- Softens the blast and noise where a small vacuum blower blows toward a slotted grille.
- Datum: centre of the blower outlet's end face; w across, h up, d along the air stream.
- Outlet: rectangular plastic spout, 27.6 × 15.9 outside, 24.2 × 12.5 inside.
- Grille: curved inner face. It lies about 11 ahead at w 0, but only 3.2 ahead at 14 to the outer side.
- The part must stay on the spout while the blower is lowered into the robot from above.
- Filtered, warm air with fine dust; the 30 W blower must not be throttled noticeably.
- Quantity: 100,000 a year.

The grille's curve leaves 3.2 mm at the outer edge, so the collar is 3 mm thick. A flat piece of open-cell foam fits there, absorbs sound and can be cut from sheet in one stroke.

It measures 28 × 19 mm, slightly more than the spout, so glue on the spout's end face holds it all round. That face offers about 136 mm².

The window is 22 × 12.5 mm. It stands 1.1 mm into the stream on each short side, where the foam's open edge can damp the jet. The free area falls from 303 to 275 mm², or 9 %; a closed pad would damp more but choke the blower. The rim is at least 3 mm wide, enough to handle without tearing. How much quieter it makes the robot is to be tested.

CAD program (CadQuery, mm):

```python
"""Exhaust foam. A collar that deadens the blast between the blower's mouth and the grille."""

import cadquery as cq

MUFFLER, MUFFLER_WINDOW = (28, 19, 3), (22, 12.5)
RADIUS = 1

foam = cq.Workplane("XY").box(*MUFFLER, centered=(True, True, False)).edges("|Z").fillet(RADIUS)
window = (
    cq.Workplane("XY")
    .box(*MUFFLER_WINDOW, MUFFLER[2], centered=(True, True, False))
    .edges("|Z")
    .fillet(RADIUS)
)

result = foam.cut(window)
```
